Behind a school training station an earthed steel tray holds a 230 V supply. Its floor and two ends are there; the cover has to close the top, front and back.

Datum: the middle of the tray's underside.
- The tray is 170 long, 71 wide and 70 high, with a floor 2 mm thick that runs on forward under the deck.
- Lips on top of the ends have M4 nuts at 73 mm to each side of the middle, driven from above. The top corners, front and back, are notched 2 mm in and 6 mm down, which leaves room for a cover's bends.
- The station's deck begins 2.5 mm in front of the tray's front edge, and the cover must go on and off without moving the tray.
- The supply (24 V, 4 A) is loaded with up to about 60 W and needs air. Its housing is 70 mm wide, in the middle of the tray's width, and stands 8 mm left of the middle, seen from the front. It is 90 mm long from 9.5 to 43.5 mm up, and about 64 mm long above that, to 64.5 mm. The back is free.
- Students can reach the box. No finger may get in, and the cover must be earthed through the tray.
- 60 a year; no tooling.

Three closed sides make a U, which one sheet gives with two bends. I laser-cut it from 1.5 mm stainless 304 and fold it. The legs are nearly as deep as the web is wide, so the second bend needs a gooseneck punch.

Each leg stands 0.2 mm off the tray. Play and sheet add up to 1.7 mm, so the front leg slips into the 2.5 mm beside the deck. The legs end 0.4 mm above the tray's floor, so that the top, not the edges, seats.

The air slots are in the back only: two rows of twelve, each 3 x 18 mm. Together they open about 1,250 mm², but the supply's side stands 0.7 mm behind more than half of that, which leaves about 590 mm² free. So the steel does most of the cooling: at 88% efficiency 60 W of load leaves about 8 W of heat, and 0.045 m² of top and sides sheds that at 7 W/m²K when it is some 25 K warmer than the room. The air inside is warmer still: from it to the room a bare stainless box passes only about 4.5 W/m²K, which makes some 40 K, or 65 °C in a room at 25 °C. Rail supplies commonly give their full load up to 50 °C and lose 2.5% of it with each degree above, so at 65 °C this one has about 60 of its 96 W left, and nothing to spare. It must therefore be a make that still gives 60 W at 70 °C, and the first box has yet to be run at 60 W with a thermocouple beside the supply. At 3 mm wide the slots keep fingers out.

Two M4 screws hold the top to the lips, metal on unpainted metal, which earths the cover. The lower corners are rounded by 1 mm.

CAD program (CadQuery, mm):

```python
"""Supply cover. The box's top, front and back; the vents are too narrow for a finger. Origin as the tray's."""

import cadquery as cq

CLEAR = {3: 3.4, 4: 4.5, 5: 5.5}
BOX_L = 170
BOX_W = 71
BOX_H = 70
BOX_T = 2
BOX_COVER_SCREWS = 73
BOX_COVER_T = 1.5
BOX_COVER_GAP = 0.2
VENT_W, VENT_L, VENT_PITCH, VENTS, VENT_ROWS = 3, 18, 12, 12, (20, 48)

t = BOX_COVER_T
inside, low = BOX_W + 2 * BOX_COVER_GAP, BOX_T + 2 * BOX_COVER_GAP


def block(width, top, radius):
    """A block as long as the box, from low to top, with its upper long edges rounded."""
    return (
        cq.Workplane("XY", origin=(0, 0, low))
        .box(BOX_L, width, top - low, centered=(True, True, False))
        .edges("|X and >Z")
        .fillet(radius)
    )


cover = block(inside + 2 * t, BOX_H + t, 2 * t).cut(block(inside, BOX_H, t))
cover = cover.edges("|Y and <Z").fillet(1)

screws = (
    cq.Workplane("XY", origin=(0, 0, BOX_H))
    .rarray(2 * BOX_COVER_SCREWS, 1, 2, 1)
    .circle(CLEAR[4] / 2)
    .extrude(t)
)
vents = (
    cq.Workplane("XZ")
    .pushPoints([((i - (VENTS - 1) / 2) * VENT_PITCH, z) for z in VENT_ROWS for i in range(VENTS)])
    .slot2D(VENT_L, VENT_W, 90)
    .extrude(-BOX_W)
)

result = cover.cut(screws).cut(vents)
```
